Base plate for a machine's 1,200 kg slewing upper body. Twelve a year.

Datum: slew axis; x right as seen from the front, y rearward, z up from the ground, in mm. The plate's underside is at z 470.
- Below: slewing ring, 530 outside, with 16 M12 threads on a 500 circle. Its inner screws, on a 424 circle, need a socket from above.
- Slew motor: 100 spigot at (79, -137), four M12 on a 132 circle. Its pinion meshes with the ring at 13 kN.
- Union stem on the axis: 112 diameter, 104 across flats. The deck turns it without side load.
- Canopy, M12: x ±365 and ±410, y -365 and 525.
- Engine, M10: x -250 and 60, y 168 and 552.
- Tanks, radiator and valves, M8: (-380, 152), (-380, 472), (300, 292), (350, 292), (245, 215), (-455, -280), (-455, 20), and x 290 and 400 at y -275 and 45.
- Grease line, M6: (0, 192), (0, 555).
- Drain plugs above (-70, 350) and (360, 200).
- Bumpers join at x ±492, front wall at y -425, tail guard at y 585.

Almost everything bolts down from above, so the deck should hold threads itself. A 15 mm S355 plate gives M12 screws more than one diameter of thread and needs no nuts underneath. It is laser-cut, then drilled and tapped.

The ring sits in a 2 mm deep recess of 530.1 mm, which centres it. The motor's 100 mm bore is cut in the same set-up as this recess, because their distance sets the gear mesh. Both wait until the welding is done.

The union's opening has flats and 1 mm of play all round, so it turns the stem but does not push it. One 30 mm hole, 212 mm from the axis, reaches every inner ring screw in turn as the body slews. Two 70 mm holes let the drains be opened from below.

The model, in FreeCAD:

```python
"""Deck. The ring's recess and the slew motor's bore are cut in one set-up, which fixes the pinion's mesh."""

import math
import FreeCAD as App
import Part
from FreeCAD import Vector

PILOT_H = 2
PILOT_PLAY = 0.1
DECK_RECESS_D = 456
SLEW_MODULE = 4
RING_TEETH = 96
PINION_TEETH = 17
RING_D = 530
RING_PCDS = (424, 500)
RING_BOLTS = 16
SOCKET_HOLE, SOCKET_ANGLE = 30, 55  # a plugged hole in the deck passes over each of the inner ring's screws as the body slews
GEAR_GREASE = (0, SLEW_MODULE * RING_TEETH / 2)
GREASE_POINT = (0, 555)
SLEW_MOTOR_R = SLEW_MODULE * (RING_TEETH - PINION_TEETH) / 2
SLEW_MOTOR_ANGLE = -60
SLEW_SPIGOT = 100
SLEW_MOTOR_PCD = 132
UNION_STEM = 112
UNION_FLATS = 104
UNION_PLAY = 1
DECK_Z, DECK_X, DECK_Y = (470, 485), 492, (-425, 585)
BAND_R = 35
FRONT_POST_Y = -365
REAR_POST_Y = 525
FOOT_BOLT_XS = (365, 410)
CRANK_Y = 350
ENGINE_FEET = [(x, y) for x in (-250, 60) for y in (168, 552)]
SUMP_DRAIN = (-70, CRANK_Y)
TANK_DRAIN = (360, 200)
DRAIN_HOLE = 70
RADIATOR_FEET, OIL_TANK_FEET = [(-380, 152), (-380, 472)], [(300, 292), (350, 292), (245, 215)]
FUEL_TANK_FEET = [(-455, -280), (-455, 20)]
VALVE_FEET = [(x, y) for x in (290, 400) for y in (-275, 45)]
CLEAR = {3: 3.4, 4: 4.5, 5: 5.5, 6: 6.6, 8: 9, 10: 11, 12: 13.5, 16: 17.5, 20: 22}


def polar(radius, angle, centre=(0, 0)):
    return centre[0] + radius * math.cos(math.radians(angle)), centre[1] + radius * math.sin(math.radians(angle))


def circle_of(diameter, count, start=0, centre=(0, 0)):
    return [polar(diameter / 2, start + 360 * k / count, centre) for k in range(count)]


def about(centre, offsets):
    return [(centre[0] + u, centre[1] + v) for u, v in offsets]


def both(*points):
    """The points and their mirror images."""
    return [(side * u, v) for side in (-1, 1) for u, v in points]


def disc(reach, diameter, centre=(0, 0)):
    """An upright cylinder, from one height to another."""
    return Part.makeCylinder(diameter / 2, reach[1] - reach[0], Vector(centre[0], centre[1], reach[0]))


def drill(shape, reach, centres, diameter):
    return shape.cut([disc(reach, diameter, centre) for centre in centres])


def round_corners(shape, y, radius):
    """Rounds the upright edges at y."""
    middle = sum(DECK_Z) / 2
    edges = [e for e in shape.Edges if abs(e.CenterOfMass.z - middle) < 0.01 and abs(e.CenterOfMass.y - y) < 0.01
             and abs(abs(e.CenterOfMass.x) - DECK_X) < 0.01]
    return shape.makeFillet(radius, edges)


DECK_BOLTS = circle_of(RING_PCDS[1], RING_BOLTS, 180 / RING_BOLTS)
RING_TOP = DECK_Z[0] + PILOT_H
SLEW_MOTOR = polar(SLEW_MOTOR_R, SLEW_MOTOR_ANGLE)
SLEW_MOTOR_BOLTS = circle_of(SLEW_MOTOR_PCD, 4, 45)
RING_SOCKET = polar(RING_PCDS[0] / 2, SOCKET_ANGLE)
FOOT_BOLTS = both(*[(x, y) for x in FOOT_BOLT_XS for y in (FRONT_POST_Y, REAR_POST_Y)])

front, rear = DECK_Y
thickness = DECK_Z[1] - DECK_Z[0]
deck = Part.makeBox(2 * DECK_X, rear - front, thickness, Vector(-DECK_X, front, DECK_Z[0]))
deck = round_corners(deck, front, BAND_R)
deck = round_corners(deck, rear, 12)

union_width = UNION_FLATS + 2 * UNION_PLAY
flats = Part.makeBox(union_width, 2 * UNION_STEM, thickness, Vector(-union_width / 2, -UNION_STEM, DECK_Z[0]))
deck = deck.cut(disc(DECK_Z, UNION_STEM + 2 * UNION_PLAY).common(flats))

recess = (DECK_Z[0], RING_TOP)
deck = deck.cut(disc(recess, RING_D + PILOT_PLAY).cut(disc(recess, DECK_RECESS_D)))

deck = drill(deck, DECK_Z, [SLEW_MOTOR], SLEW_SPIGOT)
deck = drill(deck, DECK_Z, [SUMP_DRAIN, TANK_DRAIN], DRAIN_HOLE)
deck = drill(deck, DECK_Z, [RING_SOCKET], SOCKET_HOLE)
deck = drill(deck, DECK_Z, [GEAR_GREASE, GREASE_POINT], 6)
deck = drill(deck, DECK_Z, DECK_BOLTS, CLEAR[12])
deck = drill(deck, DECK_Z, about(SLEW_MOTOR, SLEW_MOTOR_BOLTS) + FOOT_BOLTS, 12)
deck = drill(deck, DECK_Z, ENGINE_FEET, 10)
deck = drill(deck, DECK_Z, RADIATOR_FEET + OIL_TANK_FEET + FUEL_TANK_FEET + VALVE_FEET, 8)

result = deck
Part.show(result)
```
